- Carries the wrist motor of a palletizer on its gear housing, and closes the grease room. It rides 2.4 m out on the arm, so mass counts.
- Datum: the housing's upper bearing face, which lies in a recess 161 mm wide and 10 deep.
- Below it: a 124 mm bore; six M6 threads on a 142 mm circle; the reducer's top 31 mm down.
- Motor face: 12 mm above the datum. Pilot 70 mm, 3 high; four M6 screws on a 90 mm circle; body 80 mm square, 105 mm over its corners.
- A 30 mm gear hub turns through the middle at up to 2,430 rpm. Standard shaft seal: 30 × 47 × 7 mm.
- No grease may get out, past the hub or round the bore.
- Torque: about 6 N m peak.
- 60 a year.

Nearly every surface is round and shares one axis, so it is turned from bar, then drilled and tapped. The torque is small and the place is far out: aluminium 6061-T6 gives about 1.2 kg, where steel would weigh 3.5 kg.

A 160 mm flange, 12 mm thick, bears in the recess and sets the motor's height directly. Below it a 123.9 mm spigot, 22 mm long, centres the piece in the bore and ends 9 mm above the reducer.

Grease is stopped twice. A groove 2.3 mm deep round the spigot takes a 3 mm O-ring, squeezed by about a fifth. At the bottom a 47 mm seat holds the shaft seal against a shoulder; the 39 mm bore above it clears the turning hub.

The motor's pilot sits in a 70 mm bore, 4 mm deep, and its M6 threads run down into the thick spigot. The six housing screws are sunk by 7 mm and lie outside the motor's corners, so a key reaches them.

The model, in build123d:

```python
"""Wrist adapter."""

import functools
import math
from collections import namedtuple
from build123d import *

G18, G14, G38 = 9.728, 13.157, 16.662  # ISO 228 pipe threads
PITCH = {4: 0.7, 5: 0.8, 6: 1, 8: 1.25, 10: 1.5, 12: 1.75, 16: 2, 20: 2.5, G18: 0.907, G14: 1.337, G38: 1.337}
CORE = {4: 3.3, 5: 4.2, 6: 5, 8: 6.8, 10: 8.5, 12: 10.2, 16: 14, 20: 17.5, G18: 8.8, G14: 11.8, G38: 15}
CLEAR = {4: 4.5, 5: 5.5, 6: 6.6, 8: 9, 10: 11, 12: 13.5, 16: 17.5}
SINK = {6: (11, 7), 8: (14, 9), 10: (18, 11), 12: (20, 13)}  # counterbore: diameter, depth
EASY_FIT = 0.1  # play of an f7 pilot in its H8 bore
PRESS = 0.03
LEAD_IN = 1


def ring_of(count, circle, start=0.0):
    """Points on a bolt circle."""
    return [(circle / 2 * math.cos(a), circle / 2 * math.sin(a)) for a in (math.radians(start + 360 * k / count) for k in range(count))]


OUTER_Z = 1010
HOUSING_H = 126
Servo = namedtuple("Servo", "frame corner pilot pilot_h circle screw flange shaft shaft_l key key_h journal bearing bearing_w stator rotor stack brake length")
SERVO_750W = Servo(80, 105, 70, 3, 90, 6, 8, 19, 35, 6, 2.5, 20, 42, 12, 66, 38, 88, 0, 137)
Reducer = namedtuple("Reducer", "ratio od spigot output length case flange flange_t screws screw out_screws out_screw out_depth dowel dowel_d dowel_play hub shank seal")
WRIST_REDUCER = Reducer(81, 145, 124, 105, 65, 6, 15, 20, ring_of(12, 135, 15), 6, [ring_of(6, 80, 30)[k] for k in (0, 2, 3, 5)], 8, 15, (0, -40), 8, -PRESS, 30, 18, 47)
Joint = namedtuple("Joint", "reducer servo d z output_z room adapter_d adapter_t recess spigot_h block_h screws grease_z grease_at draw")
WRIST = Joint(WRIST_REDUCER, SERVO_750W, 180, OUTER_Z - HOUSING_H / 2, 967, 150, 160, 12, 10, 22, 0, ring_of(6, 142), 85, -25, (6, 30))
SEAL_W = 7
SEAL_SHOULDER = 4
CORD_GROOVE = 3.8
CORD_DEPTH = 2.3


def turned(*points):
    """A solid of revolution about Z through (radius, z) points."""
    with BuildPart() as part:
        with BuildSketch(Plane.XZ):
            Polygon(*points, align=None)
        revolve(axis=Axis.Z)
    return part.part


def drill_depth(thread, depth):
    return depth + math.ceil(2.5 * PITCH[thread])


@functools.cache
def tapped(thread, depth):
    """A blind tapped hole, down from z = 0."""
    core, floor = CORE[thread] / 2, -drill_depth(thread, depth)
    return turned((0, 0), (thread / 2, 0), (thread / 2, -depth), (core, -depth), (core, floor), (0, floor - 0.6 * core))


def on_top(points, z):
    return Locations(*[(x, y, z) for x, y in points])


def counterbore(screw):
    CounterBoreHole(CLEAR[screw] / 2, SINK[screw][0] / 2, SINK[screw][1])


def motor_square(servo):
    with BuildSketch() as square:
        Rectangle(servo.frame, servo.frame)
        Circle(servo.corner / 2, mode=Mode.INTERSECT)
    return square.sketch


def motor_screws(servo):
    return ring_of(4, servo.circle, 45)


def thread_depth(screw):
    return 2 * screw + 2


def motor_thread_depth(servo):
    return thread_depth(servo.screw) + 2


joint = WRIST

servo, c, top, low = joint.servo, LEAD_IN, joint.adapter_t + joint.block_h, -joint.spigot_h
outer, spigot, seal, pilot = joint.adapter_d / 2, (joint.reducer.spigot - EASY_FIT) / 2, joint.reducer.seal / 2, servo.pilot / 2
neck, groove = seal - SEAL_SHOULDER, low / 2 - CORD_GROOVE / 2
with BuildPart() as part:
    with BuildSketch(Plane.XZ):
        Polygon((seal + c, low), (spigot - c, low), (spigot, low + c), (spigot, groove), (spigot - CORD_DEPTH, groove), (spigot - CORD_DEPTH, groove + CORD_GROOVE),
                (spigot, groove + CORD_GROOVE), (spigot, 0), (outer, 0), (outer, joint.adapter_t), (0, joint.adapter_t), (0, low), align=None)
    revolve(axis=Axis.Z)
    if joint.block_h:
        extrude(Plane.XY.offset(joint.adapter_t) * motor_square(servo), joint.block_h)
    with BuildSketch(Plane.XZ):  # seal seat, room for the input gear, and the motor's pilot
        Polygon((0, low), (seal + c, low), (seal, low + c), (seal, low + SEAL_W + c), (neck, low + SEAL_W + c), (neck, top - servo.pilot_h - c),
                (pilot, top - servo.pilot_h - c), (pilot, top - c), (pilot + c, top), (0, top), align=None)
    revolve(axis=Axis.Z, mode=Mode.SUBTRACT)
    with on_top(joint.screws, joint.adapter_t):
        counterbore(joint.reducer.screw)
    with on_top(motor_screws(servo), top):
        add(tapped(servo.screw, motor_thread_depth(servo)), mode=Mode.SUBTRACT)

result = part.part
```
